80 a year, please: an upright that stiffens the side wall of a simulator's rear cabin and props its roof beam. The wall is aluminium sheet, 4 mm thick. The post stands on a 10 mm aluminium foot plate on the floor, and ends under the beam, 2796 mm above the floor's top.

The beam, also aluminium, is 60 mm wide and carries only thin roof sheet and a lamp. What counts is a person who is thrown against the wall at half height, with 500 N. The post may give 8 mm there. It can reach 80 mm into the cabin.

With so light a roof this is a beam on end, loaded sideways at its middle. A square tube of 60 × 60 × 5 mm has about 52 cm⁴ with its rounded corners. Under 500 N it gives 500 × 2786³ / (48 × 69,000 × 524,000) = 6 mm, at some 20 MPa. A 50 mm tube of the same wall would give more than 10 mm and miss the limit.

Aluminium 6063-T6 suits, because wall, beam and foot plate are aluminium and the post can be welded to all three. The heat softens it at the ends and, along the welds to the wall, in the middle too, where the bending moment is greatest. But even softened it yields only at some 65 MPa, three times the stress there, and it bends no further, as heat leaves the stiffness alone.

Its 60 mm also match the beam's width, so the two meet face to face. It is stock section, sawn square at both ends to 2786 mm, and needs no holes.

The model, in OpenSCAD:

```openscad
// Wall post, laid along x: its foot, x = 0, stands on the foot plate, 10 above the floor's top.

$fn = 96;

SKIN = 4;
ROOF_Z = 6050;
CABIN_BAR = 60;
CABIN_BAR_WALL = 5;
FLOOR_Z = 3190;
RIB_T = 10;

BAR_Z = ROOF_Z - SKIN - CABIN_BAR / 2;
length = BAR_Z - CABIN_BAR / 2 - FLOOR_Z - RIB_T;

module rounded_rectangle(w, h, radius) {
    offset(r = radius)
        square([w - 2 * radius, h - 2 * radius], center = true);
}

// Rectangular hollow section along x from 0, w across y.
module hollow(w, h, wall, length) {
    radius = 1.5 * wall;
    rotate([90, 0, 90])
        linear_extrude(height = length)
            difference() {
                rounded_rectangle(w, h, radius);
                rounded_rectangle(w - 2 * wall, h - 2 * wall, radius - wall);
            }
}

hollow(CABIN_BAR, CABIN_BAR, CABIN_BAR_WALL, length);
```
